At the end of a crane boom sits a flange with six M16 threads: three in a row 73 mm above the centre and three 73 mm below, at −65, 0 and 65 mm sideways. Two 12 mm dowels stand out of it, 72 mm left and right of the centre, and it has a 60 mm hole in the middle. Design the plate that bolts to it and carries a fork. The fork's two cheeks are 15 mm thick and 184 mm high at the root, 188 mm apart inside, and are welded upright to your plate's front. An actuator turning between them comes no nearer than 69 mm to the boom's flange. Load and wrist bend the joint with up to 12 kN m, downward. One per machine, 40 a year; the wrist comes off for repair.

The cheeks span 218 mm outside, so the plate is 226 mm wide, with 4 mm each side for the outer weld, and 190 mm high, with 3 mm above and below the cheeks.

If the joint pivots on its lower edge, the top row of bolts pulls at 73 + 95 = 168 mm: 12,000 / 0.168 = 71 kN, or 24 kN a bolt. An M16 of class 10.9 takes that easily. Plate of 20 mm keeps the face stiff between the cheeks and still leaves 49 mm before the actuator for bolt heads and a key.

The bolt holes are 17.5 mm. Two reamed 12 mm holes fit the dowels, so the wrist returns to the same place after a repair. The 60 mm centre hole repeats the one in the boom's flange.

S355 plate is laser cut. Bolt and dowel holes are drilled and reamed only after the cheeks are welded on, because welding would shift them.

The model, in FreeCAD:

```python
"""Fork flange."""

import FreeCAD as App
import Part
from FreeCAD import Vector

DOWEL = (12, 30)
FORK_FLANGE = (226, 190, 20)
FORK_BOLTS = (65, 73)
FORK_DOWELS = [(-72, 0), (72, 0)]
CLEARANCE = {6: 6.6, 8: 9, 10: 11, 12: 13.5, 16: 17.5}


def holes(d, places):
    return [Part.makeCylinder(d / 2, FORK_FLANGE[2], Vector(x, y, 0)) for x, y in places]


FORK_BOLT_PLACES = [(k * FORK_BOLTS[0], side * FORK_BOLTS[1]) for side in (-1, 1) for k in (-1, 0, 1)]
bolt_hole = CLEARANCE[16]

part = Part.makeBox(*FORK_FLANGE, Vector(-FORK_FLANGE[0] / 2, -FORK_FLANGE[1] / 2, 0))
part = part.makeFillet(8, [e for e in part.Edges if e.BoundBox.ZLength > FORK_FLANGE[2] / 2])
part = part.cut(
    holes(bolt_hole, FORK_BOLT_PLACES)
    + holes(DOWEL[0], FORK_DOWELS)
    + holes(60, [(0, 0)])
)

result = part
Part.show(result)
```
